Design the wheel disc that carries a 300 kg tracked mower on its rubber tracks. Discs run in pairs, one on each side of the track's guide horns. The same disc also serves singly as the upper roller, running between the horns.

Each turns on a sealed 6204 bearing (20 × 47 × 14 mm) whose inner ring sits still against an axle shoulder, in a pair 39 mm from the track's centreline. A 28 mm washer and a screw hold that ring from outside. The axle's axis is 65 mm above the track's inner face. The horns' outer faces are 31 mm from the centreline; the gap between the horns is 30 mm.

On a stone, one disc may carry 1.5 kN. Across a slope the horns push it outward with up to 950 N. It runs in grit and water at about 130 rpm. We use 3,600 a year.

The axle height fixes the diameter at 130 mm. The width comes from the single upper roller: 25 mm in a 30 mm gap leaves 2.5 mm on each side. In a pair, the disc's back lies 35 mm from the centreline, 4 mm clear of the horns.

I turn it from 6061-T6, which doesn't rust where grit wears the coating off the tread. Cast blanks would still need the bearing seat turned.

The outer ring rotates with the disc, so its seat is a press fit, N7. The bearing goes in from the back against a 7 mm lip. A circlip in a 49.5 mm groove holds it there, and takes the horns' outward push. The lip's 36 mm opening passes the 28 mm washer with 4 mm all round.

Tread, seat and groove are cut in one chucking so that they run true. Chamfers of 2 mm keep the rim from cutting the rubber.

CAD program (CadQuery, mm):

```python
"""Road wheel. z = 0 is the bearing's face on the axle's shoulder, in a pair 39 mm from the track's centreline; z points outward, from the disc's back to its lip."""

import cadquery as cq

WHEEL_PRESS = 0.02
WHEEL_D = 130
WHEEL_W = 25
WHEEL_RECESS = 36
WHEEL_LIP = 7
WHEEL_BEARING = (20, 47, 14)  # 6204
CIRCLIP_GROOVE = (49.5, 1.9)
WHEEL_BACK = WHEEL_W - WHEEL_LIP - WHEEL_BEARING[2]


def turn(profile):
    """Revolves a profile of (diameter, z) about z."""
    points = [(d / 2, z) for d, z in profile]
    return cq.Workplane("XZ").polyline(points).close().revolve(360, (0, 0), (0, 1))


def wheel_profile(d):
    seat, width = WHEEL_BEARING[1] - WHEEL_PRESS, WHEEL_BEARING[2]
    back, front = -WHEEL_BACK, width + WHEEL_LIP
    return ([(d - 4, front), (d, front - 2), (d, back + 2), (d - 4, back)],
            [(seat + 1, back), (seat, back + 0.5), (seat, width), (WHEEL_RECESS, width), (WHEEL_RECESS, front - 1), (WHEEL_RECESS + 2, front)])


rim, hole = wheel_profile(WHEEL_D)
groove = cq.Workplane("XY").circle(CIRCLIP_GROOVE[0] / 2).extrude(-CIRCLIP_GROOVE[1])
wheel = turn(rim + hole).cut(groove)

result = wheel
```
